Between two shafts in a robot's hand we need a free-running gear that passes on the drive without changing its speed.

It turns on a fixed 12 mm pin. Two ball bearings, 12 × 28 × 8 mm, are pressed on that pin and occupy heights 0 to 8 and 10 to 18 mm. Nothing else on the pin can hold the gear endways. The gears on either side have 34 teeth of module 1.5 and a 20° pressure angle. Their teeth span heights 1 to 15 mm, and their axes lie 51 mm from the pin, in line with it.

The train carries 14 N m at peak, at up to 2,900 rpm, and reverses often. Gear oil surrounds it. Allow 0.15 mm of backlash in each mesh. One per robot, 400 robots a year.

With 51 mm centres on both sides, the idler also has 34 teeth of module 1.5. It is 18 mm wide, as wide as its two bearings and the gap between them, so it covers both mating gears.

The outer rings turn with the gear, under a load that stands still, and would creep in a loose seat. Both seats are therefore 27.99 mm, a light press on the 28 mm rings. A rib 2 mm wide with a 24 mm bore stands between them. Caught between the bearings, it holds the gear endways without a circlip.

Both meshes push the same way: 2 × 14/0.0255 = 1,100 N at peak, shared by the two bearings. Between the bearing seats and the tooth roots 9.6 mm of rim remains.

The gear is turned from 16MnCr5, hobbed and case-hardened. The seats are ground afterwards, since hardening moves them. In a seat that ran square into the rib the wheel would leave a radius; above 0.3 mm it would keep the bearings off the rib. Each seat therefore ends in a run-out groove beside the rib, 1.5 mm wide and 0.3 mm deep. That leaves 6 mm of seat under each bearing, and 9.3 mm of rim over the grooves.

CAD program (build123d, mm):

```python
"""Idler gear. Height 0 of the brief lies at z = 82."""

import math
from typing import NamedTuple
from build123d import *

Z = Vector(0, 0, 1)
LEAD = 0.5
PRESS = 0.02
BACKLASH = 0.1  # of a spur mesh, in modules: it takes up the centres' scatter and what the teeth move in hardening
KEYS = {4: (4, 2.5, 16), 5: (5, 3, 12), 6: (6, 3.5, 28), 8: (7, 4, 28)}  # DIN 6885 by width: height, depth in the shaft, length


def polar(r, angle, x=0, y=0):
    return x + r * math.cos(math.radians(angle)), y + r * math.sin(math.radians(angle))


def spun(points, on=Plane.XY):
    """A body of revolution about the plane's normal, from its half section (radius, height)."""
    return Solid.revolve(Face(Wire.make_polygon([(r, 0, z) for r, z in points])), 360, Axis.Z).moved(on.location)


def ring(bore, d, z0, z1, on=Plane.XY):
    return spun([(bore / 2, z0), (d / 2, z0), (d / 2, z1), (bore / 2, z1)], on)


def block(x0, x1, y0, y1, z0, z1, radius=0, along=None):
    box = Solid.make_box(x1 - x0, y1 - y0, z1 - z0, Plane((x0, y0, z0)))
    return box.fillet(radius, box.edges().filter_by(along) if along else box.edges()) if radius else box


def key_top(d, width):
    """From the axis to the floor of a hub's keyway."""
    return d / 2 + KEYS[width][0] - KEYS[width][1] + 0.3


def machine(features):
    """Cuts the features out of the part that is being built."""
    add([cutter for feature in features.values() for cutter in feature.cutters()], mode=Mode.SUBTRACT)


SMALL_BEARING = (12, 28, 8)
WRIST_MODULE = 1.5
TRAIN_TEETH = 34
COVER_Y = -100


class Teeth(NamedTuple):
    module: float
    count: int
    z0: float
    z1: float

    @property
    def tip(self):
        return self.module * (self.count + 2)


class Turned(NamedTuple):
    """From `start`, each step (diameter, end) runs along z. `seats` are the diameters that fit, `hub_key` a broached keyway (bore, width), `groove` is (diameter, from, to)."""
    start: float
    outside: list
    inside: list = []
    cuts: dict = {}
    teeth: Teeth = None
    hub_key: tuple = ()
    seats: tuple = ()
    groove: tuple = ()

    @property
    def end(self):
        return self.outside[-1][1]

    def contour(self, way):
        """The outer (1) or inner (-1) contour as (radius, z), with a lead-in on each edge that stands proud."""
        steps, points, z0 = self.outside if way > 0 else self.inside, [], self.start
        for k, (d, z1) in enumerate(steps):
            before, after = (way * (d - steps[n][0]) / 2 if 0 <= n < len(steps) else d for n in (k - 1, k + 1))
            points += [(d / 2 - way * LEAD, z0), (d / 2, z0 + LEAD)] if before > 1.5 else [(d / 2, z0)]
            points += [(d / 2, z1 - LEAD), (d / 2 - way * LEAD, z1)] if after > 1.5 else [(d / 2, z1)]
            z0 = z1
        return points or [(0, self.start), (0, self.end)]


def flank(module, count, backlash, depth=2.25):
    """One side of a 20 degree involute tooth gap, as (radius, degrees from the gap's middle). Each gear of a pair gives half of the backlash."""
    pitch = module * count / 2
    base, root = pitch * math.cos(math.radians(20)), pitch - 1.25 * module
    def involute(r):
        return math.tan(angle := math.acos(min(base / r, 1))) - angle
    radii = [root + depth * module * k / 7 for k in range(8)]
    return [(r, math.degrees(math.pi / 2 / count + backlash / 4 / pitch + involute(r) - involute(pitch))) for r in radii]


def cut_teeth(teeth):
    """Gives the rim of the part that is being built its spur teeth, chamfered to slide into mesh; one tooth points along x."""
    gap, pitch, edges = flank(teeth.module, teeth.count, BACKLASH * teeth.module), 360 / teeth.count, []
    flanks = [[Vector(*polar(r, (k + 0.5) * pitch + way * a), teeth.z0) for r, a in gap[::way]] for k in range(teeth.count) for way in (-1, 1)]
    for this, following in zip(flanks, flanks[1:] + flanks[:1]):
        edges += [Edge.make_spline(this), Edge.make_line(this[-1], following[0])]
    rim = gap[0][0] - 1
    add(ring(2 * rim, teeth.tip + 2, teeth.z0, teeth.z1), mode=Mode.SUBTRACT)
    add(Solid.extrude(Face(Wire(edges), [Wire.make_circle(rim - 1, Plane.XY.offset(teeth.z0))]), Z * (teeth.z1 - teeth.z0)))
    tip = teeth.tip / 2
    add([spun([(tip - 2 * LEAD, z - way * LEAD), (tip + LEAD, z - way * LEAD), (tip + LEAD, z + 2 * way * LEAD)]) for z, way in ((teeth.z0, 1), (teeth.z1, -1))], mode=Mode.SUBTRACT)


def cut_hub_key(bore, width, z0, z1):
    add(block(0, key_top(bore, width), -width / 2, width / 2, z0, z1), mode=Mode.SUBTRACT)


IDLER_BORE = SMALL_BEARING[1] - PRESS / 2
IDLER_BEARINGS, IDLER_TEETH = (82, 92), Teeth(WRIST_MODULE, TRAIN_TEETH, 82, -COVER_Y)  # the gear's rib is captive between its two bearings
RUNOUT_D, RUNOUT_W = IDLER_BORE + 2 * 0.3, 1.5  # a groove on each side of the rib, where the wheel that grinds the seats runs out
IDLER_GEAR = Turned(IDLER_TEETH.z0, [(IDLER_TEETH.tip, IDLER_TEETH.z1)],
                    [(IDLER_BORE, IDLER_BEARINGS[0] + SMALL_BEARING[2] - RUNOUT_W), (RUNOUT_D, IDLER_BEARINGS[0] + SMALL_BEARING[2]), (24, IDLER_BEARINGS[1]),
                     (RUNOUT_D, IDLER_BEARINGS[1] + RUNOUT_W), (IDLER_BORE, IDLER_TEETH.z1)],
                    teeth=IDLER_TEETH, seats=(IDLER_BORE,))
sizes = IDLER_GEAR

with BuildPart() as piece:
    with BuildSketch(Plane.XZ):
        Polygon(*sizes.contour(1), *sizes.contour(-1)[::-1], align=None)
    revolve(axis=Axis.Z)
    if sizes.groove:
        add(ring(sizes.groove[0], 2 * sizes.groove[0], *sizes.groove[1:]), mode=Mode.SUBTRACT)
    if sizes.teeth:
        cut_teeth(sizes.teeth)
    if sizes.hub_key:
        cut_hub_key(*sizes.hub_key, sizes.start, sizes.end)
    if sizes.cuts:
        machine(sizes.cuts)

result = piece.part
```
